In this hoist the chain brings water into the centre body, while the terminals sit in a dry room next door. All wiring crosses the wall between them through one window, and this part closes it. The hoist is rated IP54 and lives outdoors.

The wall is 4 mm of cast aluminium. On the wet side the window measures 15 x 38 mm with 6 mm corner radii; its sides close in by 5 degrees each toward the dry side.

Four sleeved bundles pass through, one above the other, and are bedded in silicone afterwards. From the top they need holes of 6 mm (mains), 5.6 mm (motor), 6.6 mm (limit switches) and 7.6 mm (pendant).

It is fitted by hand from the dry side, without tools, before the wires are drawn. Pulling on wires from either side must not shift it. 5,000 a year.

The bush has to deform to get in and then press on the wall all round, so it is moulded rubber. EPDM stands up to weather and water.

Its middle follows the window's taper but is 0.3 mm larger on every side, and that squeeze makes the seal. On the dry side a rim stands 2 mm over the wet-side size of the window, so the bush can't be pushed through. On the wet side a lip stands out by 1 mm. It tapers at 35 degrees to 14.2 x 37.2 mm, just under the window's narrow end of 14.3 x 37.3 mm, so it finds its way in by hand and springs open behind the wall. A pull toward the dry side then meets both the lip and the taper.

The four holes lie in one row, spaced so that about 2 mm of rubber stays between neighbours and 3 mm at the ends. Separate holes keep silicone round each bundle. With rim and lip the bush is 8 mm long, which gives the silicone twice the wall's thickness to hold on. Silicone bonds poorly to plain EPDM, though, so the holes must be wiped with a primer for that pair before the bundles are bedded.

CAD program (CadQuery, mm):

```python
"""Wire bush. Shuts the window in the wall; its lip is pushed through from the dry side. z = 0 is the wall's wet face, and z rises toward the dry side. The silicone that beds the four bundles in it is left off"""

import cadquery as cq

DRAFT = 2
WEB = 4
WIRE_WINDOW = (58.5, -5, 15, 38)  # its place in the hoist (two values, not used here), then width and height on the wet side
WINDOW_R, WINDOW_DRAFT, BUSH_SQUEEZE, BUSH_RIM, BUSH_LIP = 6, 5, 0.3, 2, 1
BUSH_HOLES = {"mains": (13, 6), "motor": (5.3, 5.6), "limits": (-2.8, 6.6), "pendant": (-12, 7.6)}  # above the window's middle, and bore


def drafted(outline, wide, narrow, angle=DRAFT):
    """Extrudes an outline, with draft, from the height at which it is widest."""
    return cq.Workplane("XY", origin=(0, 0, wide)).placeSketch(outline).extrude(narrow - wide, taper=angle)


def window_outline(grow=0.0):
    width, height = [size + 2 * grow for size in WIRE_WINDOW[2:]]
    return cq.Sketch().rect(width, height).vertices().fillet(WINDOW_R + grow)


bush = (
    drafted(window_outline(BUSH_SQUEEZE), 0, WEB, WINDOW_DRAFT)
    .union(drafted(window_outline(BUSH_RIM), WEB, WEB + BUSH_RIM))
    .union(drafted(window_outline(BUSH_LIP), 0, -BUSH_RIM, 35))
)
for above, d in BUSH_HOLES.values():
    bush = bush.cut(
        cq.Workplane("XY", origin=(0, above, -BUSH_RIM)).circle(d / 2).extrude(WEB + 2 * BUSH_RIM)
    )

result = bush
```
